Two ropes, each 0.6 mm thick, turn a small shaft that bends the thumb in a child's hand exoskeleton; this part joins ropes to shaft. Take the shaft's axis and the ropes' level as datum. Both ropes arrive from the same side, parallel, 4.2 mm either side of the axis, and one winds on as the other pays out. The shaft is 2.97 mm thick, swings through 78° and takes 0.13 N m, with peaks of 0.18 N m. A 1.25 mm hole crosses it at the ropes' level, square to the ropes at the start of the swing.

The space is a round chamber 9.6 mm across, between two ball bearings whose faces lie 1.35 mm above and below the ropes. Only their inner rings turn; the outer rings start at 5.7 mm diameter. The ropes must be replaceable with the chamber open from above. It may get wet, and we build 30 a year.

At 4.2 mm radius, 0.13 N m is 31 N in the rope, and the peak is 43 N, which a printed PA12 spool can take. The flanges are 9.2 mm across, 0.2 mm clear of the chamber. The groove is 0.9 mm wide with a 7.8 mm root, which puts the rope's centre at 4.2 mm. A hub of 4.7 mm diameter stands 0.25 mm out at each end, so the spool touches only the inner rings.

With just 78° of swing the two ropes can share one knot. It sits in a 1.6 mm hole, and a 1.2 mm slot open to the top lets knot and ropes drop in. I place the hole 39° before the point opposite the rope entries, so it swings equally to both sides and each rope always keeps 51° of wrap.

The 3.3 mm bore is bonded to the shaft, with a 1.2 × 6 mm pin across both. If the bond fails, the pin alone presses on the nylon with about 17 MPa, and 24 MPa at the peak.

CAD program (CadQuery, mm):

```python
"""Thumb winch. The shaft's axis is z, and the ropes' level is at z = 9.85; the ropes arrive from -x."""

import cadquery as cq

SHAFT_D = 3
CROSS_HOLE = 1.25
SMALL_BEARING = (3, 7, 2)
ROPE_D = 0.6
WINCH_FLANGE = 0.65
THUMB_BEARINGS = (6.5, 11.2)
THUMB_PIN = 9.85
THUMB_ROPE_R = 4.2
FAR = 60

WINCH_BORE = SHAFT_D + 0.3  # bonded and pinned
THUMB_ANCHOR, KNOT_D, KNOT_R = -39, 1.6, 3.2  # half of the winch's turn before the middle
HUB_D = 4.7
THICKNESS = 2.2

low, high = THUMB_BEARINGS[0] + SMALL_BEARING[2], THUMB_BEARINGS[1]
z = (THUMB_PIN - THICKNESS / 2, THUMB_PIN + THICKNESS / 2)
groove = (z[0] + WINCH_FLANGE, z[1] - WINCH_FLANGE)
rim, root = THUMB_ROPE_R + 0.4, THUMB_ROPE_R - ROPE_D / 2

winch = (
    cq.Workplane("XZ")
    .polyline([
        (WINCH_BORE / 2, low), (HUB_D / 2, low), (HUB_D / 2, z[0]), (rim, z[0]),
        (rim, groove[0]), (root, groove[0]), (root, groove[1]), (rim, groove[1]),
        (rim, z[1]), (HUB_D / 2, z[1]), (HUB_D / 2, high), (WINCH_BORE / 2, high),
    ])
    .close()
    .revolve(360, (0, 0), (0, 1))
)

cross_hole = (
    cq.Workplane("XZ", origin=(0, 0, THUMB_PIN))
    .circle(CROSS_HOLE / 2)
    .extrude(FAR / 2, both=True)
)

# takes the knot that joins the two ropes
knot = (
    cq.Workplane("XY")
    .center(KNOT_R, 0)
    .circle(KNOT_D / 2)
    .extrude(FAR)
    .rotate((0, 0, 0), (0, 0, 1), THUMB_ANCHOR)
)
slot = (
    cq.Workplane("XY")
    .box(FAR - KNOT_R, 2 * ROPE_D, FAR, centered=(False, True, False))
    .translate((KNOT_R, 0, THUMB_PIN - ROPE_D / 2))
    .rotate((0, 0, 0), (0, 0, 1), THUMB_ANCHOR)
)

result = winch.cut(cross_hole).cut(knot).cut(slot)
```
